Datum: top of the base plate, on the centreline below the shaft; x toward the heel, y toward the spring.

- Carries a drum pedal's beater shaft and return spring, and holds the drum's hoop. 50,000 a year.
- Plate: four M5 screws from below at (33, ±50) and (−24, ±29), reaching 7 mm in.
- Shaft: z = 180, in two 608 bearings (22 × 7 mm) with inner faces at y = ±48; 300 N down at its middle.
- Footboard and cam: keep y ±35 free above z = 30.
- Hoop: 290 mm radius, lying at z = 5 from the front to x = −40.
- Clamp lever, 30 mm wide: 5 mm pin, 45 mm long, at x = −27, z = 17.5, pulled up with 4.8 kN. Its screw presses 1.8 kN down at x = 13, z = 5.
- Spring rod: upright at (0, 75.7), 6 mm with an outward flat 2 mm off its axis. Nuts grip 7 mm of frame, centred at z = 39, and pull up with 83 N.

One die casting in aluminium A380 holds the shaft, hoop, clamp and spring in line, with no joints to work loose. It is pulled upward, with slides for the bearing bosses, and painted.

Each post is a channel with walls of about 3.2 to 4.3 mm, open toward the inside and cored from below to z = 166, just under the bearing. The bearing seats are bored to 21.99 mm for a press fit, against shoulders with an 18 mm bore that touch only the outer ring.

The clamp's force stays within the casting. Two cheeks hold the pin. Each takes 2.4 kN on about 5 × 6.6 mm, or 73 MPa. A 5 mm sill between the feet backs the screw's tip and rests on the plate. The hoop's seat is hollowed to 290 mm radius and ends in a low ramp that stops the hoop.

The lug's hole is half-moon shaped, with 0.2 mm of play, so the spring rod slides but can't turn.

CAD program (FreeCAD, mm):

```python
"""Frame."""

import math
import FreeCAD as App
import Part
from FreeCAD import Vector

DRAFT = 2
CORE_DRAFT = 3
FRAME_SCREWS = [(33, -50), (33, 50), (-24, -29), (-24, 29)]
SINK_HOLE = 6.5
TAP_DEPTH = 9
SHAFT_H, FRAME_Y, BOSS_Y = 180, 60, 59
FOOT, FOOT_Y = [(-18.5, -1), (-17, 28), (1, 28), (14.5, 11.5), (40, 8), (41.5, -1)], 38
POST_Y, POST_LEAN, CHANNEL_H = 42, 0.8, 166
POST = [(8, 14.8, 13, 57.5), (40, 14.6, 11.5, 57.3), (78, 14.3, 8.5, 56.8), (122, 14, 8, 56.2), (155, 13.6, 10, 55.8), (180, 13.4, 10, 55.5)]  # height, half width, half crown, crown
BOSS_R, BOSS_TIP, POST_HOLE_H, POST_HOLE_D = 15.5, 141, 76, 6.5
BEARING_Y = 48
SHOULDER_D = 18
SEAT_D = 21.99
LIP, HOOP_R, HOOP_STOP, LIP_T = [(-58, 33), (-22, 57), (-15, 57)], 290, -37, 5  # seat for the hoop of a 22 inch drum, 5 to 12 thick
STEP_X, STEP_H, SILL_T, SILL_X = -31, 8, 5, 21
CHEEK_Y, CHEEK_T, EAR_R = 19.3, 8, 6
SPRING_Y, LUG_H, LUG_T, LUG_PLAY = 75.7, 39, 7, 0.2
PIVOT_X = -27
PIVOT_H = 17.5
PIVOT_D = 5
TENSION_FLAT = 2

X, Y, Z = Vector(1, 0, 0), Vector(0, 1, 0), Vector(0, 0, 1)


def both(half):
    """A whole outline from its +y half."""
    return [(x, -y) for x, y in half] + half[::-1]


def directions(points, i):
    """The directions of the sides before and after a corner."""
    before = (points[i] - points[i - 1]).normalize()
    after = (points[(i + 1) % len(points)] - points[i]).normalize()
    return before, after


def rounded(points, radii=None):
    """A polygon with all or the selected corners rounded."""
    points = [Vector(*p) for p in points]
    radii = radii or [0] * len(points)
    corners = []
    for i, (p, r) in enumerate(zip(points, radii)):
        u, v = directions(points, i)
        if r:
            half_turn = u.getAngle(v) / 2
            reach = r * math.tan(half_turn)
            middle = p + (v - u).normalize() * (r / math.cos(half_turn) - r)
            corners.append([p - u * reach, middle, p + v * reach])
        else:
            corners.append([p])
    edges = []
    for i, corner in enumerate(corners):
        if len(corner) == 3:
            edges.append(Part.Arc(*corner).toShape())
        edges.append(Part.LineSegment(corner[-1], corners[(i + 1) % len(corners)][0]).toShape())
    return Part.Wire(edges)


def upright(points, radii=None):
    """The face of an outline drawn in x and z."""
    return Part.Face(rounded([(x, 0, z) for x, z in points], radii))


def tapered(points, height, taper, radii=None):
    """A counterclockwise outline raised from z = 0, narrowing upwards."""
    points = [Vector(*p) for p in points]
    radii = radii or [0] * len(points)
    inset = height * math.tan(math.radians(taper))
    top, top_radii = [], []
    for i, (p, r) in enumerate(zip(points, radii)):
        u, v = directions(points, i)
        top.append(p + Z.cross(u + v) * (inset / (1 + u.dot(v))) + Z * height)
        if r:
            r += -inset if u.cross(v).z > 0 else inset
        top_radii.append(r)
    return Part.makeLoft([rounded(points, radii), rounded(top, top_radii)], True, True)


def mirrored(shape):
    """The -y twin of a +y shape."""
    return shape.mirror(Vector(0, 0, 0), Y)


def screw_holes(places):
    """M5 holes in an underside, chamfered to the size of the plate's holes."""
    sink = SINK_HOLE / 2
    hole = upright(
        [(0, 0), (sink, 0), (2.5, sink - 2.5), (2.5, TAP_DEPTH), (2.1, TAP_DEPTH), (2.1, TAP_DEPTH + 1.5), (0, TAP_DEPTH + 1.5)]
    ).revolve(Vector(0, 0, 0), Z, 360)
    return [hole.translated(Vector(x, y, 0)) for x, y in places]


POST_SIDE = Part.makeBox(600, 50, 600, Vector(-300, POST_Y, -300)).rotated(Vector(0, POST_Y, 0), X, -POST_LEAN)


def post():
    """The +y post: crowned, with waisted bevels, under a teardrop boss."""
    sections = []
    for z, half, crown, y in POST:
        side = [(crown, y - crown / 6), (half - 0.3, y - 6.5), (half, POST_Y - 1)]
        points = [Vector(px, py, z) for px, py in side + [(-px, py) for px, py in side[::-1]]]
        arc = Part.Arc(points[-1], Vector(0, y, z), points[0]).toShape()
        sections.append(Part.Wire(Part.makePolygon(points).Edges + [arc]))
    piece = Part.makeLoft(sections, True, False, False, 8)

    sections = []
    for y, r, cheek, tip in ((POST_Y, BOSS_R + 0.5, 13, BOSS_TIP - 3), (BOSS_Y + 0.5, BOSS_R - 0.5, 11, BOSS_TIP)):
        edges = [Part.Arc(Vector(r, y, SHAFT_H), Vector(0, y, SHAFT_H + r), Vector(-r, y, SHAFT_H)).toShape()]
        for side in (-1, 1):
            curve = Part.BSplineCurve()
            curve.interpolate(
                Points=[Vector(side * r, y, SHAFT_H), Vector(side * cheek, y, SHAFT_H - 24), Vector(0, y, tip)],
                InitialTangent=Vector(0, 0, -1),
                FinalTangent=Vector(-side, 0, -0.7),
            )
            edges.append(curve.toShape())
        sections.append(Part.Wire(edges))

    # the front bows back towards the tip, tangent to its upright part
    points = [
        Vector(-20, y, z)
        for y, z in [
            (BOSS_Y - 3.5, BOSS_TIP - 3),
            (0, BOSS_TIP - 3),
            (0, SHAFT_H + 20),
            (BOSS_Y, SHAFT_H + 20),
            (BOSS_Y, SHAFT_H - 8),
        ]
    ]
    drop = points[-1].z - points[0].z
    bow_r = (3.5**2 + drop**2) / (2 * 3.5)
    angle = math.asin(drop / bow_r) / 2
    middle = points[-1] - Vector(0, bow_r * (1 - math.cos(angle)), bow_r * math.sin(angle))
    bow = Part.Arc(points[-1], middle, points[0]).toShape()
    profile = Part.Face(Part.Wire(Part.makePolygon(points).Edges + [bow])).extrude(X * 40)

    boss = Part.makeLoft(sections, True, False, False, 8).common(profile)
    rim = []
    for e in boss.Edges:
        c = e.CenterOfMass
        if c.y > BOSS_Y - 3 and (abs(c.x) > 1 or c.z > SHAFT_H):
            rim.append(e)
    boss = boss.makeFillet(1.8, rim)

    hole_r = (POST_HOLE_D + 0.2) / 2
    hole = Part.makeCone(
        hole_r, hole_r - 10 * math.tan(math.radians(DRAFT)), 10, Vector(0, BOSS_Y, POST_HOLE_H), Vector(0, -1, 0)
    )
    return piece.fuse(boss).removeSplitter().common(POST_SIDE).cut(hole)


def post_channel():
    # The hollow on the inner side of the +y post, cored up through the foot
    plan = [(-11.5, 35), (11.5, 35), (11.5, 49.5), (6, 54.3), (-6, 54.3), (-11.5, 49.5)]
    core = tapered(plan, CHANNEL_H, POST_LEAN, [4] * 6)
    top = [e for e in core.Edges if e.BoundBox.ZMin > CHANNEL_H - 1]
    return core.makeFillet(1.2, top).common(POST_SIDE)


def foot():
    side = upright(FOOT, [0, 3, 3, 3, 3, 0]).translated(Vector(0, FOOT_Y, 0))
    half = (FRAME_Y - FOOT_Y - 0.5) / 2
    plan = tapered(both([(-50, half), (50, half)]), 30, 1.5).translated(Vector(0, (FOOT_Y + FRAME_Y) / 2 + 0.25, 0))
    piece = side.extrude(Vector(-0.02, 1, -0.04) * 30).common(plan)
    outside = max(piece.Faces, key=lambda f: f.CenterOfMass.y)
    return piece.makeFillet(1.5, [e for e in outside.Edges if e.CenterOfMass.z > 0.1])


def foot_pocket():
    # Cores the +y foot and the step before it from below
    plan = [(-27.5, 36), (-19, 36), (-19, POST_Y - 0.5), (27.5, POST_Y - 0.5), (27.5, 56), (-17, 56), (-27.5, 48)]
    side = upright([(-30, -1), (30, -1), (30, 5), (12, 7.5), (-1.5, 23), (-13.5, 23), (-14.3, 4), (-30, 4)])
    core = side.extrude(Y * FRAME_Y).common(tapered(plan, 25, DRAFT, [2] * 7))
    return core.makeFillet(0.6, [e for e in core.Edges if e.BoundBox.ZMin > 3])


def clamp_cheek():
    """The +y cheek, which carries the clamp's pin, and the step beside it."""
    front = PIVOT_X - EAR_R
    side = upright(
        [(front - 0.5, 13), (HOOP_STOP - 3.5, LIP_T), (HOOP_STOP - 3.5, 0), (SILL_X - 1, 0), (SILL_X - 2, 9), (front + 0.3, PIVOT_H + EAR_R + 2)],
        [0, 0, 0, 0, 0, EAR_R - 0.5],
    )
    plan = tapered(both([(-50, CHEEK_T / 2), (50, CHEEK_T / 2)]), 30, DRAFT).translated(Vector(0, CHEEK_Y, 0))
    step = tapered(
        [(STEP_X, CHEEK_Y), (-17, CHEEK_Y), (-17, 55.5), (-22, 55.5), (STEP_X, 49.5)],
        STEP_H,
        CORE_DRAFT,
    )
    return side.extrude(Y * FOOT_Y).common(plan).fuse(step).removeSplitter()


def frame_casting():
    """Both posts, joined by the sill under the clamp."""
    lip = tapered(both(LIP), STEP_H - 1.3, CORE_DRAFT, [5, 0, 0, 0, 0, 5])
    centre = Vector(HOOP_STOP, 0, LIP_T + HOOP_R)
    hoop = (  # the seat ends in a ramp, which stops the hoop
        upright([(0, 0), (0, HOOP_R - 2), (-3, HOOP_R), (-33, HOOP_R), (-33, 0)])
        .translated(centre)
        .revolve(centre, X, 360)
    )
    sill = tapered(both([(-16, FOOT_Y + 2), (SILL_X, FOOT_Y + 2)]), SILL_T, CORE_DRAFT)
    casting = lip.cut(hoop).fuse(sill).removeSplitter()
    for part in (clamp_cheek(), foot(), post()):
        casting = casting.fuse(part).removeSplitter()
        casting = casting.fuse(mirrored(part)).removeSplitter()
    for core in (foot_pocket(), post_channel()):
        casting = casting.cut(core).cut(mirrored(core))

    # lug for the tension rod
    half = (LUG_T + 0.7) / 2
    lug = (
        tapered(both([(-9.5, half), (9.5, half)]), 32, 1, [2] * 4)
        .rotated(Vector(0, 0, 0), X, -90)
        .translated(Vector(0, 54.5, LUG_H))
    )
    end = Part.makeBox(22, 34, 50, Vector(-11, SPRING_Y - 37, 0)).fuse(
        Part.makeCylinder(11, 50, Vector(0, SPRING_Y - 3, 0))
    )
    return casting.fuse(lug.common(end)).removeSplitter()


def tension_section(play=0):
    """The half-moon of the tension rod."""
    r, flat = 3 + play, TENSION_FLAT + play
    x = math.sqrt(r**2 - flat**2)
    start, end = Vector(-x, flat, 0), Vector(x, flat, 0)
    arc = Part.Arc(start, Vector(0, -r, 0), end).toShape()
    return Part.Face(Part.Wire([arc, Part.LineSegment(end, start).toShape()]))


shaft = Part.makeCylinder(SHOULDER_D / 2, 2 * FRAME_Y, Vector(0, -FRAME_Y, SHAFT_H), Y)
pivot = Part.makeCylinder(PIVOT_D / 2, 2 * FOOT_Y, Vector(PIVOT_X, -FOOT_Y, PIVOT_H), Y)
tension_hole = (
    tension_section(LUG_PLAY)
    .translated(Vector(0, SPRING_Y, LUG_H - LUG_T))
    .extrude(Z * 2 * LUG_T)
)

frame = frame_casting().cut(shaft)
for y in (-BEARING_Y - 10, BEARING_Y + 10):
    frame = frame.cut(Part.makeCylinder(SEAT_D / 2, 20, Vector(0, y - 10, SHAFT_H), Y))
frame = frame.cut(pivot).cut(tension_hole)
for hole in screw_holes(FRAME_SCREWS):
    frame = frame.cut(hole)

result = frame.removeSplitter()
Part.show(result)
```
